We need the cylinder of a small pneumatic gripper, which is also the shank that a robot holds. Heights run from the port face, z = 0.

- **Mounting:** a 20 mm split clamp needing 25 mm of plain length, or an M17 x 1 tapped hole taking the first 9 mm. A G1/8 fitting screws in on the axis at z = 0.
- **Piston:** 15.6 mm across, with a lip seal for a 16 mm bore. Its underside, with a 7 mm hollow, rests at z = 10.5. A guide ring above it travels until its top is at z = 31.1.
- **Head:** its shoulder rests at z = 40. Below that its neck has an M18 x 0.5 thread down to 5.1 mm, then a plain 16.97 mm end down to 7.5 mm. The neck must stand true to the bore.
- **Air:** 6 bar, 7 at most. Hold the piston to about 600 mm/s.

Yearly need: 800.

Everything lies round one axis, so I turn the shank from 6061-T6 bar in two chuckings and anodise it. The 16 mm bore leaves a 2 mm wall, and 7 bar stresses it to 0.7 x 16 / 4 = 2.8 MPa.

The bore is cut from the top and stops at z = 10.5, so there is no end cap to leak. A 0.6 mm hole joins it to the port and throttles the air; its size is to be tested. A recess 13 mm across and 0.3 mm deep lets air spread under the resting piston.

At the mouth, an M18 x 0.5 thread is followed by a 17 mm register that centres the neck. A 20° cone then leads the seal into the bore. The thread leaves only 1 mm of wall over the top 5.2 mm, which I accept because the seal never gets that far and the neck backs it.

The stub's thread ends in a relief, and 29.6 mm of plain shank remains for the clamp.

The model, in CadQuery:

```python
"""Shank."""

from math import radians, tan
import cadquery as cq

SHANK_D = 20  # fits the 20 mm split clamp of a robot's tool frame
SHANK_LENGTH = 40
SHANK_LEAD, SHANK_LEAD_ANGLE = 1.4, 30
STUB_D = 17
STUB_LENGTH = 9
STUB_CHAMFER = 0.8
STUB_RELIEF_D, STUB_RELIEF_WIDTH = 15.6, 1.6
PORT_D = 9.728
PORT_DEPTH = 7.4
PORT_RELIEF_D, PORT_RELIEF_WIDTH, PORT_CHAMFER = 9.9, 1.5, 0.3  # the thread runs out into this, so that a longer stud seats too
THROTTLE_D = 0.6  # keeps the jaws from slamming
BORE_D, FLOOR_Z = 16, 10.5
SUMP_D, SUMP_DEPTH = 13, 0.3  # lets the air under the piston while it sits on the floor
MOUTH_DEPTH, MOUTH_CHAMFER = 5.2, 0.1  # thread and relief for the head's neck; the crests stand well outside the seal's lip
REGISTER_D, REGISTER_DEPTH, REGISTER_CHAMFER = 17, 7.6, 0.25  # H8, centres the neck on the bore
LEAD_IN_ANGLE = 20  # the seal's way from the register into the bore
NECK_D = 18
SHANK_END_D = SHANK_D - 2 * SHANK_LEAD * tan(radians(SHANK_LEAD_ANGLE))
PORT_FLOOR_Z = PORT_DEPTH + PORT_RELIEF_WIDTH
LEAD_IN_LENGTH = (REGISTER_D - BORE_D) / 2 / tan(radians(LEAD_IN_ANGLE))

mouth_z, register_z = SHANK_LENGTH - MOUTH_DEPTH, SHANK_LENGTH - REGISTER_DEPTH
relief_z, sump_z = STUB_LENGTH - STUB_RELIEF_WIDTH, FLOOR_Z - SUMP_DEPTH
section = [
    (PORT_D / 2, PORT_CHAMFER), (PORT_D / 2 + PORT_CHAMFER, 0),
    (STUB_D / 2 - STUB_CHAMFER, 0), (STUB_D / 2, STUB_CHAMFER),
    (STUB_D / 2, relief_z), (STUB_RELIEF_D / 2, relief_z), (STUB_RELIEF_D / 2, STUB_LENGTH),
    (SHANK_END_D / 2, STUB_LENGTH), (SHANK_D / 2, STUB_LENGTH + SHANK_LEAD), (SHANK_D / 2, SHANK_LENGTH),
    (NECK_D / 2 + MOUTH_CHAMFER, SHANK_LENGTH), (NECK_D / 2, SHANK_LENGTH - MOUTH_CHAMFER), (NECK_D / 2, mouth_z),
    (REGISTER_D / 2 + REGISTER_CHAMFER, mouth_z), (REGISTER_D / 2, mouth_z - REGISTER_CHAMFER), (REGISTER_D / 2, register_z),
    (BORE_D / 2, register_z - LEAD_IN_LENGTH), (BORE_D / 2, FLOOR_Z), (SUMP_D / 2, FLOOR_Z), (SUMP_D / 2, sump_z),
    (THROTTLE_D / 2, sump_z), (THROTTLE_D / 2, PORT_FLOOR_Z), (PORT_RELIEF_D / 2, PORT_FLOOR_Z), (PORT_RELIEF_D / 2, PORT_DEPTH),
    (PORT_D / 2, PORT_DEPTH),
]
shank = cq.Workplane("XZ").polyline(section).close().revolve(360, (0, 0, 0), (0, 1, 0))

result = shank
```
